Front left post of a hosed-down packing cell, 25 a year. Datum: its outer corner at the foot; the top is at 2,015 mm. Positions are distance from the corner / height.

**Both faces:** roof channel, underside at 1,871; M12 at 60, 160 and 260 / 1,939.

**Door face:**
- cross beam, M12 at 60 / 265 and 325
- door lock, M6 studs at 95 / 903 and 1,027
- the door's edge is 128 from the corner, and slopes away at 45° above 1,691

**End face:**
- panel, M6 at 82 / 265 and 325
- window, M6 studs at 98 / 1,015, 1,335 and 1,655, and at 210 / 1,835
- operator box, 15 kg hung 215 mm out: M8 studs at 160 / 1,893 and 1,980, sharing the roof bolt between them

The post may have to carry 4.7 kN, half the cell, when the floor is uneven.

An open angle suits this post: every nut and stud can be reached from inside, and water runs off. I cut it from 5 mm stainless 304 and fold it once, with an 8 mm inside radius. All the holes are cut in the flat blank, so the two faces need no marking out.

The legs are 120 mm wide, which leaves 8 mm to the door. From 1,695 mm up they widen at 45° to 295 mm, beside the door's sloping corner. That gives the third roof bolt 35 mm of edge, and bolts spread over 200 mm stop the roof from racking.

The plain section has 1,152 mm², so 4.7 kN is 4 MPa on average. The gauge is there for stiffness and for the pressed-in studs, not for the weight.

Every hole takes a bolt, screw or stud, and I cut no spare ones. A 9 mm hole at 150 / 1,847, say, would have nothing to fill it. On the end face the window would close it from behind, so it would hold dirty water.

The model, in CadQuery:

```python
"""Corner post."""

import cadquery as cq

BEND_R = {2: 2, 3: 4, 4: 5, 5: 8}  # inside radius for each gauge
CLEAR = {3: 3.4, 4: 4.5, 5: 5.5, 6: 6.6, 8: 9, 10: 11, 12: 14, 16: 18}
WIDTH, DEPTH, ROOF = 2000, 1250, 2200
HALF_W, HALF_D = WIDTH / 2, DEPTH / 2
POST_T, POST_W, POST_UNDER, GUSSET_W, GUSSET_FOOT = 5, 120, 185, 295, 1880
FASCIA_H = 144
FASCIA_BOLT_Z = 2124
FASCIA_BOLTS = (60, 160, 260)
FASCIA_UNDER = ROOF - FASCIA_H
BEAM_BOLT_INSET, BEAM_BOLT_Z, PANEL_SCREW_INSET = 60, (450, 510), 82
PANE_STUD_X = 902
PANE_STUD_Z = (1200, 1520, 1840)
HANDLE_Z = 1150
LOCK_Y = 530
LOCK_STUD = 62
BOX_X = -840
SWING_STUD_Z = (2078, 2165)
SIDES = (-1, 1)

POST_STUDS = [(HALF_W - PANE_STUD_X, z) for z in PANE_STUD_Z] + [(210, 2020)]
LOCK_STUDS = [(HALF_D - LOCK_Y, HANDLE_Z + side * LOCK_STUD) for side in SIDES]


def post_holes(plane, diameter, points):
    return (
        cq.Workplane(plane)
        .pushPoints([(u, z - POST_UNDER) for u, z in points])
        .circle(diameter / 2)
        .extrude(POST_T, both=True)
    )


def post_angle():
    """Origin under the outer corner; the x leg faces the cell's end, the y leg a door."""
    height, foot, under = ROOF - POST_UNDER, GUSSET_FOOT - POST_UNDER, FASCIA_UNDER - POST_UNDER
    bend = BEND_R[POST_T] + POST_T
    angle = (
        cq.Workplane("XY")
        .moveTo(0, GUSSET_W)
        .lineTo(0, bend)
        .tangentArcPoint((bend, 0), relative=False)
        .lineTo(GUSSET_W, 0)
        .lineTo(GUSSET_W, POST_T)
        .lineTo(bend, POST_T)
        .tangentArcPoint((POST_T, bend), relative=False)
        .lineTo(POST_T, GUSSET_W)
        .close()
        .extrude(height)
    )
    for plane in ("YZ", "XZ"):
        below_gusset = (
            cq.Workplane(plane)
            .polyline([(POST_W, 0), (GUSSET_W, 0), (GUSSET_W, under), (POST_W, foot)])
            .close()
            .extrude(POST_T, both=True)
        )
        angle = angle.cut(below_gusset)
        angle = angle.cut(post_holes(plane, CLEAR[12], [(u, FASCIA_BOLT_Z) for u in FASCIA_BOLTS]))
    return (
        angle
        .cut(post_holes("YZ", CLEAR[12], [(BEAM_BOLT_INSET, z) for z in BEAM_BOLT_Z]))
        .cut(post_holes("XZ", 7.5, [(PANEL_SCREW_INSET, z) for z in BEAM_BOLT_Z]))
    )


result = (
    post_angle()
    .cut(post_holes("YZ", 6, LOCK_STUDS))
    .cut(post_holes("XZ", 6, POST_STUDS))
    .cut(post_holes("XZ", 8, [(HALF_W + BOX_X, z) for z in SWING_STUD_Z]))
)
```
